Inside the base of a robot arm, a cable harness 13.6 mm thick must be tied down before it rises through the turning joint above. Its tie point lies 92 mm below a flat seat in the roof, where there is one M3 thread. The harness runs level there, its centre about 2 mm to one side of the thread's axis, and should be tied some 9 mm along from it. Allow for a 20 N sideways tug at the tie. It's a dry indoor space, and we build 500 a year.

One screw and a tie point 92 mm below it call for a simple L: a foot under the roof, a long leg, and a cross bar at the end for the tie.

The tug sets the sheet. It bends leg and foot with 20 × 92 = 1,840 N mm. The weakest place is the foot's screw hole, where 6.6 mm of the 10 mm width is left. There 3.42 mm sheet sees 143 MPa, under the 235 MPa yield of S235. Sheet of 2.28 mm would see 322 MPa and bend.

The cross bar is 26 mm wide and 5 mm high, so a tie 9 mm off centre grips the bar beside the leg and cannot slide up it. The leg's inner face stands 9 mm from the screw, which puts the harness nearly under the seat.

The blank is laser cut flat, bent once with an inside radius equal to the sheet, and zinc plated.

CAD program (build123d, mm):

```python
"""Long cable bracket, drawn upside down: the seat in the roof is z = 0, the screw lies on the z axis, and the leg points up."""

import math
from collections import namedtuple
from functools import cache
from build123d import *

UP = (0, 0, 1)
REAR = (1, 0, 0)


def oblong(u0, u1, v0, v1, radius):
    return [(u0, v1, radius), (u1, v1, radius), (u1, v0, radius), (u0, v0, radius)]


def point(out, level, spot):
    """A spot of a face in space."""
    axis = [abs(c) for c in out].index(1)
    return (*spot[:axis], level, *spot[axis:2])


CLEAR = {3: 3.4, 4: 4.5, 5: 5.5, 8: 9}
BRACKET_SHEET = 3.42
Bracket = namedtuple("Bracket", "foot reach sheet")
LONG_BRACKET = Bracket(9, 92, BRACKET_SHEET)
BRACKET_WIDTH, BRACKET_BAR = 10, 26


def contour(corners, out=UP, level=0):
    """A polygon whose corners (u, v, radius) are rounded."""
    spots, bends = [Vector(point(out, level, c)) for c in corners], []
    for a, p, b, corner in zip(spots[-1:] + spots[:-1], spots, spots[1:] + spots[:1], corners):
        back, on = (a - p).normalized(), (b - p).normalized()
        half, radius = math.acos(back.dot(on)) / 2, corner[2]
        bends.append((p + back * (radius / math.tan(half)), p + (back + on).normalized() * (radius / math.sin(half) - radius), p + on * (radius / math.tan(half))))
    edges = []
    for bend, following in zip(bends, bends[1:] + bends[:1]):
        edges += [Edge.make_three_point_arc(*bend)] if bend[0] != bend[2] else []
        edges.append(Edge.make_line(bend[2], following[0]))
    return Wire(edges)


def prism(corners, out, level, length):
    return Solid.extrude(Face(contour(corners, out, level)), Vector(out) * length)


@cache
def make_cable_bracket(bracket):
    """A foot, a leg, and a cross bar that the harness is tied to."""
    foot, reach, t = bracket
    with BuildPart() as part:
        with BuildSketch(Plane.XZ):
            add(Face(contour([(-5, 0, 0), (-5, t, 0), (foot, t, t), (foot, reach, 0), (foot + t, reach, 0), (foot + t, 0, 2 * t)])))
        extrude(amount=BRACKET_WIDTH / 2, both=True)
        add(prism(oblong(-BRACKET_BAR / 2, BRACKET_BAR / 2, reach - 2.5, reach + 2.5, 1.5), REAR, foot, t))
        Hole(CLEAR[3] / 2)
    return part.part


result = make_cable_bracket(LONG_BRACKET)
```
